The electronics of a robot joint sit under a plastic cap whose rim is slanted. This gasket keeps splashing water out of that seam.

- Datum: the housing's rim, a flat plane tilted by 14.5° from square to the joint's axis.
- Seen along the axis, the rim is a ring from 107 to 119 mm across.
- The cap's ledge faces it at a distance of 2 mm once the cap sits on its posts. The ledge is 2.0 to 2.6 mm wide, inside a skirt of 119.5 mm.
- Three small screws close the cap, so the gasket must yield to a light force.
- It stays with the cap when this is taken off for service.
- IP54, 0 to 45 °C outside.
- 1,000 a year.

Three small screws can't squeeze solid rubber evenly round a long rim, so the gasket is soft closed-cell foam, 3 mm thick. In the 2 mm gap it is squeezed by a third, which also takes up moulding errors of the cap. Its self-adhesive face holds it in the cap.

The rim is flat but tilted, so a round joint needs an oval gasket: 122.9 mm long and 119 mm wide outside. At the ledge, that leaves about 0.2 mm to the skirt all round. But the skirt runs along the joint's axis, and the foam's edge is cut square to its tilted face: at the rim's high end, the skirt pushes the foam's free edge in by about 0.5 mm. Soft foam gives way to that, and the gasket goes in without folding.

The strip is 2.6 mm wide, and slightly more at the ends of the long axis. It covers the ledge but for these 0.2 mm, overhangs it a little on the inside, and is backed by the 6 mm rim opposite, all but its outer 0.3 mm at the high end.

A flat outline of one thickness is simply cut from sheet and needs no mould.

The part in build123d (millimetres):

```python
"""Large cap gasket."""

from math import cos, radians, sin
from types import SimpleNamespace as Sizes
from build123d import *

SHOULDER_STEP = 140.5
WRIST_STEP = 102.5
PITCH = {2: 0.4, 2.5: 0.45, 3: 0.5, 4: 0.7, 5: 0.8, 6: 1, 8: 1.25}
FLANGE = 6.5
LIP = 2
BAND_SEAT = 0.8
COVER_WALL = 1
COVER_PROUD = 0.5
CAPTIVE_WASHER = {3: (6, 0.5), 5: (9, 1)}  # bridges the slot and still passes the eye


def keyhole_flange(**sizes):
    f = Sizes(**sizes)
    f.top, f.band = FLANGE + f.gap + LIP, FLANGE + f.gap + BAND_SEAT
    f.cover = f.r + COVER_PROUD - COVER_WALL
    f.thread = f.length - CAPTIVE_WASHER[f.screw][1] - FLANGE + 1.6 * PITCH[f.screw]
    return f


BASE_FACE = keyhole_flange(name="Large", r=58.5, spigot=55.5, bolts=48.5, neck=42.5, gap=5, screw=5, length=16, eye=10, twist=10)
ELBOW_FACE = keyhole_flange(name="Elbow", r=49, spigot=46.5, bolts=40, neck=34.5, gap=5, screw=5, length=16, eye=10, twist=12)
ARM_FACE = keyhole_flange(name="Upper arm", r=44, spigot=41.5, bolts=35, neck=29.5, gap=5, screw=5, length=16, eye=10, twist=13)
WRIST_FACE = keyhole_flange(name="Wrist", r=38, spigot=35.5, bolts=30.5, neck=26.5, gap=3.5, screw=3, length=12, eye=7, twist=12)
MOTOR_LEAD = 110
READER_LEAD = 240
SOLENOID_ANGLE = 330
TRUNK_HOLES, BRANCH_HOLES = {"power": (1.9, 4.2), "bus": (-2.6, 2)}, {"power": (1.6, 3), "bus": (-1.9, 2)}  # in the grommets: place and bore
RIM_SPIGOT = (2.5, 0.5)
GASKET_T = 3
GASKET_W = 2.6
ARM_DRIVE = Sizes(name="Arm", front=20, web=55, web_end=69, iron=(75.5, 96.5), coil=4.5, rear=102.5, seat=105, top=113, spring=1.5,
                  gear_size=25, flexspline=31.75, spline=42.5, wave_w=14, clip=(11.45, 1.2), seal=16, carrier=27, carrier_screws=22.5,
                  bearing="6805", journal=12.5, inner_ring=14.4, bearing_r=18.5, bearing_w=7, shaft_ring=(12.1, 1.2, 1.75), shaft_bore=9, rotor_seat=14,
                  tube_d=15.875, tube_wall=1.6, tube=7.5, tube_bearing=("6702", 8.4, 10.5), tube_hub=10.5, tube_screws=14.5, tube_flange=19, grommet=6.5,
                  neck=14.3, hub=15, hub_ring=(14.6, 1.5, 2.3), disc=(46.5, 30.5, 0.6, 1.5, 0.85), washer=23.5, star_root=19, star_arm=(5, 5), pin=32,
                  ring=20, posts=35, spacers=38, board=44, ratio=121, speed=150, peak=207)
WRIST_DRIVE = Sizes(name="Wrist", front=17.5, web=41, web_end=53, iron=(59, 79), coil=4, rear=84.5, seat=86, top=93, spring=1.5,
                    gear_size=17, flexspline=21.6, spline=30, wave_w=9, clip=(6.7, 1), seal=10.5, carrier=20, carrier_screws=15.5,
                    bearing="6802", journal=7.5, inner_ring=8.95, bearing_r=12, bearing_w=5, shaft_ring=(7.2, 1.2, 1.75), shaft_bore=5.5, rotor_seat=9,
                    tube_d=10.2, tube_wall=1.2, tube=5, tube_bearing=("6700", 5.7, 7.5), tube_hub=7.5, tube_screws=10.5, tube_flange=15, grommet=4,
                    neck=8.9, hub=10, hub_ring=(9.6, 1.2, 1.75), disc=(31.7, 20.4, 0.4, 1.1, 0.6), washer=16, star_root=13.5, star_arm=(3.6, 3), pin=21.5,
                    ring=14, posts=27.5, spacers=28, board=34, ratio=101, speed=180, peak=34)
ARM_DRIVE.sockets = {"J1": (21, 0, 90), "J3": (30, -10, 90), "J2": (2, 27, 0), "J4": (9, -11, 0), "J5": (-14.5, 17, 180),
                     "J6": (*polar(34, SOLENOID_ANGLE - 15), 0), "J7": (*polar(32, READER_LEAD), 0), "J8": (13, 18, 0)}
WRIST_DRIVE.sockets = {"J1": (17, 6, 90), "J3": (17, -5, 90), "J2": (-14, 6, 270), "J4": (-14, -5, 270), "J5": (*polar(20, MOTOR_LEAD), 180),
                       "J6": (*polar(24, SOLENOID_ANGLE - 15), 0), "J7": (*polar(22, READER_LEAD), 0)}
LARGE = Sizes(name="Large", drive=ARM_DRIVE, out=BASE_FACE, side=BASE_FACE, r=60, centre=79, rim=(112.5, 143.5), blend=5, room=53.5, standoffs=50,
              gear=48, gear_screw=4, gear_screws=12, gear_circle=53.5, race=40, out_screw=6, out_circle=32, stator=42.5, rotor=26,
              plate_screw=5, plate_screws=48.5, rated=140)
ELBOW = Sizes(name="Elbow", drive=ARM_DRIVE, out=ELBOW_FACE, side=ARM_FACE, r=50, centre=79, rim=(100.5, 133.5), blend=6, room=46, standoffs=42,
              gear=42.5, gear_screw=3, gear_screws=20, gear_circle=45.5, race=33, out_screw=6, out_circle=27, stator=35, rotor=21.5,
              plate_screw=4, plate_screws=41, rated=87)
WRIST = Sizes(name="Wrist", drive=WRIST_DRIVE, out=WRIST_FACE, side=WRIST_FACE, r=39, centre=61, rim=(92.5, 109.5), blend=5, room=35.5, standoffs=31.5,
              gear=30, gear_screw=3, gear_screws=8, gear_circle=34, race=25, out_screw=4, out_circle=20.5, stator=25, rotor=15,
              plate_screw=3, plate_screws=31, rated=24)
LARGE.face, ELBOW.face, WRIST.face = SHOULDER_STEP - LARGE.centre, 62, WRIST_STEP - WRIST.centre
LARGE.holes, ELBOW.holes, WRIST.holes = TRUNK_HOLES, BRANCH_HOLES, BRANCH_HOLES


def polar(r, angle):
    return r * cos(radians(angle)), r * sin(radians(angle))


def rim_plane(m, lift=0):
    """The slanted seam between housing and cap."""
    slope = (m.rim[1] - m.rim[0]) / (2 * m.r)
    return Plane((0, 0, sum(m.rim) / 2), x_dir=(1, 0, slope), z_dir=(-slope, 0, 1)).offset(lift)


m = LARGE

r, stretch = m.r - RIM_SPIGOT[1], 1 / rim_plane(m).z_dir.Z
with BuildPart() as part:
    with BuildSketch():
        Ellipse(r * stretch, r)
        Ellipse((r - GASKET_W) * stretch, r - GASKET_W, mode=Mode.SUBTRACT)
    extrude(amount=GASKET_T)

result = part.part
```
